A drag chain's moving end has to be fixed to a router's gantry, in the corner between the gantry's flat base and its left upright. Measure inward from the upright's face, and upward from the base's top.

The base has two M4 threads, 9.5 mm deep, 26 mm inward and 26 mm apart front to back. The chain's end piece needs a flat seat 8 mm up. Its two M3 screws are 11 and 19 mm inward, and 8 mm behind the midpoint of the M4 pair; they reach 6 mm below the seat. The chain is 27 mm wide, centred 15 mm inward, and runs forward over the seat. The edge of the fixed table passes 40 mm from the upright. The load is only the drag of the chain and its cables, together under 0.5 kg. 3,000 a year.

The chain's end must sit 8 mm above the base, so a plain block of that height does the job: 32 x 44 x 8 mm, sawn from 6063 flat. A bent sheet bracket would give the M3 screws hardly any thread; here they get the full 6 mm that they reach.

The block stays 8 mm clear of the table's edge. Its two M4 holes lie under the chain, so they are countersunk and the heads finish flush with the seat. M4 x 16 screws then go 8 mm into the base, within its 9.5 mm of thread.

The M3 threads run right through, which makes tapping simple and lets chips fall out. The load is so small that the seat's height and the threads set the thickness.

CAD program (OpenSCAD, mm):

```openscad
// Chain bracket.
//
// x runs inward from the upright's face, y rearward from the midpoint of the M4 pair.
// z = 0 is the seat, so the base's top is at z = -8.

$fn = 96;

GANTRY_X = -11;
GANTRY_SPAN = 378;
LEFT_X = GANTRY_X - GANTRY_SPAN / 2;
END_SCREW = [12, 4];
BRACKET_W = 32;
BRACKET_H = 8;
BRACKET_L = 44;
BRACKET_Y = 460;
BRACKET_SCREW = [26, 13];
Y_CHAIN_X = -185;
Y_CHAIN_MOVING = 456;
CLEAR = 4.5;  // M4
SUNK_HEAD = 8.96;  // M4, ISO 10642
CHAIN_TAP = 3;  // M3
SIDES = [-1, 1];
eps = 0.01;

// Through hole down from z = 0, with a 90 degree countersink if sink is given.
module hole(d, depth, sink = 0) {
    translate([0, 0, -depth - eps])
        cylinder(h = depth + 2 * eps, d = d);
    if (sink > 0)
        translate([0, 0, -(sink - d) / 2])
            cylinder(h = (sink - d) / 2 + eps, r1 = d / 2, r2 = sink / 2 + eps);
}

difference() {
    translate([0, -BRACKET_L / 2, -BRACKET_H])
        cube([BRACKET_W, BRACKET_L, BRACKET_H]);

    // bracket screws
    for (s = SIDES)
        translate([BRACKET_SCREW[0], s * BRACKET_SCREW[1], 0])
            hole(CLEAR, BRACKET_H, sink = SUNK_HEAD);

    // chain screws
    for (s = SIDES)
        translate([Y_CHAIN_X - LEFT_X + s * END_SCREW[1], Y_CHAIN_MOVING + END_SCREW[0] - BRACKET_Y, 0])
            hole(CHAIN_TAP, BRACKET_H);
}
```
